The part connects a drone's 4.5 litre spray tank to its suction hose.

- The tank is HDPE with a 3 mm wall. Its flat floor has an 18 mm hole.
- Below, it takes a hose elbow with a male G1/8 thread, 6 mm long, that seals with an O-ring on a flat face. The elbow's hexagon is 13 mm across flats.
- The tank must run dry, so nothing may stand above the inside of the floor.
- The joint must stay tight for the tank's life against fertiliser and crop chemicals, under vibration and the pull of the hose. Liquid pressure is only the tank's own depth, under 0.2 m.
- 120 a year.

A permanent joint to an HDPE tank is best welded, and that calls for the same plastic. The outlet is turned from HDPE rod, round all over, so it can be spin-welded with no gasket or nut to loosen.

A spigot 17.7 mm across and 2.5 mm long centres the outlet in the hole. A flange 26 mm across and 5 mm thick lies against the outside. The ring between the hole and the flange's edge gives π/4 x (26² − 18²) = 276 mm² of weld, and the flange's lower face is flat for the elbow's O-ring.

Spin-welding melts flange and floor into each other by about 0.5 mm, so a spigot as long as the wall is thick would end that much above the inside of the floor, and the tank wouldn't run dry. The welder is set to sink the outlet 0.5 mm, which brings the 2.5 mm spigot flush: 2.5 + 0.5 = 3 mm. At 18 mm across, the spigot would have no room to spin in the hole; at 17.7 mm it has 0.15 mm all round.

The G1/8 thread runs right through the 7.5 mm length. The elbow gets its full 6 mm, and no ledge in the bore holds liquid back. About 4 mm of plastic remains round the thread.

CAD program (FreeCAD, mm):

```python
"""Tank outlet, spin-welded into the tank's floor. Drawn as turned, before the weld sinks it flush with the inside; the origin is on the tank's outer skin."""

import FreeCAD as App
import Part
from FreeCAD import Vector

G18 = 9.73  # pipe thread G1/8, ISO 228
LEAD_IN = 0.5  # chamfer round the spigot's end, which leads it into the tank's hole
TANK_WALL = 3
OUTLET_FLANGE = 26
OUTLET_FLANGE_T = 5
OUTLET_D = 18  # the tank's hole
SPIN_ROOM = 0.3  # on the diameter, for the spigot to spin in the hole
WELD_SINK = 0.5  # how far the weld sinks the outlet into the floor

spigot_h = TANK_WALL - WELD_SINK

flange = Part.makeCylinder(OUTLET_FLANGE / 2, OUTLET_FLANGE_T, Vector(0, 0, -OUTLET_FLANGE_T))
spigot = Part.makeCylinder((OUTLET_D - SPIN_ROOM) / 2, spigot_h)
outlet = flange.fuse(spigot).removeSplitter()
end = [e for e in outlet.Edges if abs(e.CenterOfMass.z - spigot_h) < 0.01]
outlet = outlet.makeChamfer(LEAD_IN, end)
hole = Part.makeCylinder(G18 / 2, OUTLET_FLANGE_T + spigot_h + 2, Vector(0, 0, -OUTLET_FLANGE_T - 1))
outlet = outlet.cut(hole)

result = outlet
Part.show(result)
```
